In a dry thruster pod, thin leads must run past a motor that slides in after them. This piece protects them. Distances are along the pod's axis, behind the motor's mounting face.

- Pod bore: 30.5 mm, from 3 to 62 mm. At 3 mm a rib narrows it to 26.5. The guide enters from the other end, through a 28.5 mm bore.
- Motor: 26 mm in diameter, 57 mm long.
- Leads: two pairs of 1 mm wires, from the motor's tail and from a lamp beyond it. They leave through a 9 mm hole in the pod's side, 8.7 mm behind the face, into a hollow arm with a passage 13 mm wide. The pod is 34 mm outside.
- The wires may touch neither the motor nor the hole's edge, and the two pairs stay apart.
- No load but the wires' own spring. 120 a year.

Between motor and bore there are 2.25 mm all round, and both wires and their cover must fit in that. A thin curved strip with fine grooves and a side tube suits printing in nylon powder, and PA12 also insulates.

The strip is 12 mm wide and 54 mm long. Its inside follows a 26.5 mm circle, 0.25 mm clear of the motor, and its outside fits the bore. Two grooves, 2.3 mm wide and 1.2 mm deep, open toward the pod's wall. Each takes one pair side by side, and a 0.8 mm floor stays between wires and motor. A 0.9 mm rib parts the pairs.

The strip runs from 3.5 to 57.5 mm behind the face. The motor ends at 57, and a strip that stopped at 56 would let the wires touch its last millimetre. The motor's wires leave its plug at 59.25 mm and turn into the grooves with a bend radius of 3.2 mm, which a square end at 57.5 would foul by 0.3 mm. So the grooves end at 56.5, and from there the floor alone runs on and thins to 0.4 mm under the bend. At the other end 0.5 mm stays free before the pod's rib. With no gap there, the spigot would have only 0.15 mm to give each way, which a powder print can easily use up.

At the side hole the grooves end in a spigot, 8.7 mm outside and 7 mm inside, that reaches 3 mm past the bore. It covers the hole's edge and fixes the strip lengthwise and round the bore. Since only a strip is needed and not a full sleeve, it passes the narrower mouth and is then pressed outward into the hole. The spigot has 0.3 mm of play there, so silicone sealant holds the strip to the wall, and must set before the motor slides in.

The model, in OpenSCAD:

```openscad
/*
Pod guide. It lies against the pod's wall, with its grooves toward the wall and its spigot in the wire port.

The motor's mounting face is at z = 0, and all that lies behind it has negative z.
*/

$fn = 96;
eps = 0.01;

PLAY = 0.1;  // on diameter; the spigot has three times this in its hole
WIRE_PORT_D = 9;
LINER_BORE = 7.5;
MOTOR_ROOM_D = 30.5;
GUIDE_BORE = 26.5;
GUIDE_GROOVE_W = 2.3;
POD_GUIDE_Z = -57.5;  // half a millimetre past the motor's tail
POD_GUIDE_LIP_L = 1;  // past the grooves the floor runs on alone, and thins to POD_GUIDE_LIP_T
POD_GUIDE_LIP_T = 0.4;
POD_GUIDE_W = 12;
POD_GUIDE_LANE = 1.6;
POD_GUIDE_FLOOR_D = 28.1;
POD_GUIDE_SPIGOT_L = 3;
RIB_L = 3;
RIB_GAP = 0.5;  // lets the spigot, not the pod's rib, place the strip
MOUNT_L = 31;
GLUE_GAP = 0.06;
FLANGE_L = 8;
CONE_SPIGOT_L = 9.5;
CONE_Z = MOUNT_L + FLANGE_L + CONE_SPIGOT_L;
POD_END_Z = CONE_Z - 0.2;  // the pod's end in front of the motor's face
POD_D = 34;
POD_REAR = 38;
POD_MOTOR_Y = POD_REAR - POD_END_Z;
POD_PORT_Y = -19;

POD_PORT_Z = POD_PORT_Y - POD_MOTOR_Y;

port = [-POD_GUIDE_FLOOR_D / 2, 0, POD_PORT_Z];
reach = (MOTOR_ROOM_D - POD_GUIDE_FLOOR_D) / 2 + POD_GUIDE_SPIGOT_L;

module strip() {
    translate([0, 0, POD_GUIDE_Z])
        linear_extrude(height = -RIB_L - RIB_GAP - POD_GUIDE_Z)
            intersection() {
                difference() {
                    circle(d = MOTOR_ROOM_D - GLUE_GAP);
                    circle(d = GUIDE_BORE);
                }
                translate([-POD_D, -POD_GUIDE_W / 2])
                    square([POD_D, POD_GUIDE_W]);
            }
}

module port_cylinder(d, l) {
    translate(port)
        rotate([0, -90, 0])
            cylinder(d = d, h = l);
}

module grooves() {
    translate([0, 0, POD_GUIDE_Z - eps])
        linear_extrude(height = POD_PORT_Z - POD_GUIDE_Z + eps)
            difference() {
                intersection() {
                    circle(d = MOTOR_ROOM_D);
                    for (side = [-1, 1])
                        translate([-POD_GUIDE_FLOOR_D / 2, side * POD_GUIDE_LANE])
                            square([POD_GUIDE_W, GUIDE_GROOVE_W], center = true);
                }
                circle(d = POD_GUIDE_FLOOR_D);
            }
}

// the lip makes room for the bend of the motor's wires
module lip_cut() {
    lip_r = GUIDE_BORE / 2 + POD_GUIDE_LIP_T;
    rotate_extrude()
        polygon([
            [lip_r, POD_GUIDE_Z - eps],
            [POD_D / 2, POD_GUIDE_Z - eps],
            [POD_D / 2, POD_GUIDE_Z + POD_GUIDE_LIP_L],
            [POD_GUIDE_FLOOR_D / 2, POD_GUIDE_Z + POD_GUIDE_LIP_L],
            [lip_r, POD_GUIDE_Z]
        ]);
}

difference() {
    union() {
        strip();
        port_cylinder(WIRE_PORT_D - 3 * PLAY, reach);
    }
    port_cylinder(LINER_BORE - 5 * PLAY, reach + eps);
    grooves();
    lip_cut();
}
```
